The turning body of a small robot arm is open on one side, where a belt runs and a cable bundle bends round. This part closes that side. Datum: the arm's upright turning axis and the table; x to the rear, y toward this side, z up.

- Seat: a flat rim at y = 45, from x = -89 to 62 and z = 128 to 338, with a round head.
- Five M3 threads in it, at x, z = (-81, 136), (-81, 208), (54, 136), (54, 197) and (12, 329).
- Inside, the bundle reaches y = 83 between x = 0 and 42, z = 247 and 276.
- A fixed motor stands 102 mm behind the turning axis, or up to 1.5 mm nearer when its belt is set, up to z = 188; the part must pass it as the body turns.
- Room: y up to 90.
- Keeps out dust; comes off for repairs; no load but a knock.
- 200 a year.

The depth comes from the bundle. The outer face stands at y = 86, and with a 2.5 mm wall its inside lies at 83.5, just clear of the cables.

A shell this deep with curved edges suits moulding in ABS, which also takes paint. All walls lean inward from the rim to the face, so it leaves the mould in one direction. The inside corners near the face have a radius of 1.5 mm.

The corners would reach 101.8 mm from the turning axis and foul the motor at its nearest, so the whole cover is trimmed to a radius of 99.4 mm about the turning axis. That leaves 2.6 mm to the motor, and 1.1 mm at its nearest.

The rim follows the body's outline 1 mm inside it and sits flat on the seat. Each of the five screws stands at the bottom of a well, on a floor 3 mm thick. Short M3 screws then reach the threads from outside, and the cover comes off without touching anything else.

The part in CadQuery (millimetres):

```python
"""Turret far cover."""

import math
import cadquery as cq

SHOULDER_Z = 276
DRAFT = 1
SHELL, SHELL_CORNER = 2.5, 1.5  # wall of the plastic covers, and the radius of their inside corners
CLEAR = {3: 3.4, 4: 4.5, 5: 5.5, 6: 6.6, 10: 11}
WAIST_MOTOR_FRAME = 76
WAIST_MOTOR_X = 140
TURRET_Z = 128
TURRET_FAR = 45
TURRET_FRONT, TURRET_REAR, TURRET_TOP = -89, 62, SHOULDER_Z + 62
TURRET = [(TURRET_FRONT, TURRET_Z, 7), (TURRET_REAR, TURRET_Z, 7), (TURRET_REAR, TURRET_TOP, 61), (-58, TURRET_TOP, 60), (TURRET_FRONT, 252, 40)]
TURRET_COVER_SCREWS = [(-81, 136), (-81, 208), (54, 136), (54, 197)]
FAR_COVER_SCREWS = [*TURRET_COVER_SCREWS, (12, 329)]
FAR_COVER_Y = 86
FAR_SKIRT_Y, FAR_SKIRT_Z = 54, 260
TURRET_SWING_R = WAIST_MOTOR_X - WAIST_MOTOR_FRAME / 2 - 2.6  # the whole cover is trimmed to it, to pass the waist motor
FAR_COVER_FACE = [(-52, 140, 5), (54, 140, 5), (54, 312, 36), (-34, 312, 30), (-52, 252, 40)]


def outline(corners, y, inset=0):
    """A polygon of (x, z, corner radius) at the level y, its sides moved inward by inset."""
    spots = [cq.Vector(x, y, z) for x, z, _ in corners]
    bends = []
    for before, here, after, (*_, r) in zip(spots[-1:] + spots, spots, spots[1:] + spots[:1], corners):
        a, b = (here - before).normalized(), (after - here).normalized()
        turn = a.getAngle(b)
        inner = (b - a).normalized()
        here, r = here + inner * (inset / math.cos(turn / 2)), r - inset
        reach = r * math.tan(turn / 2)
        bends.append((here - a * reach, here + inner * (r / math.cos(turn / 2) - r), here + b * reach))
    edges = []
    for (start, middle, end), (following, *_) in zip(bends, bends[1:] + bends[:1]):
        edges.append(cq.Edge.makeThreePointArc(start, middle, end))
        edges.append(cq.Edge.makeLine(end, following))
    return cq.Wire.assembleEdges(edges)


def screw_pins(d, start, end, taper=0):
    """Pins along y at the cover's screws, of diameter d at the start."""
    return (
        cq.Workplane("ZX", origin=(0, start, 0))
        .pushPoints([(z, x) for x, z in FAR_COVER_SCREWS])
        .circle(d / 2)
        .extrude(end - start, taper=taper)
    )


def far_cover_body(wall):
    start = TURRET_FAR - wall / 2
    rows = [(start, TURRET, 1), (TURRET_FAR + 3, TURRET, 1.1), (FAR_COVER_Y - wall, FAR_COVER_FACE, 0)]
    body = cq.Workplane(obj=cq.Solid.makeLoft([outline(corners, y, inset + wall) for y, corners, inset in rows], True))

    x0, x1 = TURRET_FRONT + 2.5 + wall, TURRET_REAR - 2 - wall
    z0, z1 = TURRET_Z + 2 + wall, FAR_SKIRT_Z - wall
    skirt = (
        cq.Workplane("ZX", origin=((x0 + x1) / 2, start, (z0 + z1) / 2))
        .placeSketch(cq.Sketch().rect(z1 - z0, x1 - x0).vertices().fillet(7 - wall))
        .extrude(FAR_SKIRT_Y - wall - start, taper=DRAFT)
    )
    swing = cq.Workplane("XY").circle(TURRET_SWING_R - wall).extrude(TURRET_TOP + 1)
    body = body.union(skirt).intersect(swing)
    if wall:
        body = body.edges().filter(lambda e: e.Center().y > FAR_COVER_Y - 3 * wall).fillet(SHELL_CORNER)

    # in the cover's skin, the wells for the screw heads; in its room, their bosses
    well_start = TURRET_FAR - 3 if wall else TURRET_FAR + 3
    return body.cut(screw_pins(7.5 + 1.6 * wall, well_start, FAR_COVER_Y + 1, -DRAFT))


skin = far_cover_body(0)
room = far_cover_body(SHELL)
screw_holes = screw_pins(CLEAR[3], TURRET_FAR - 3, TURRET_FAR + 3)

result = skin.cut(room).cut(screw_holes)
```
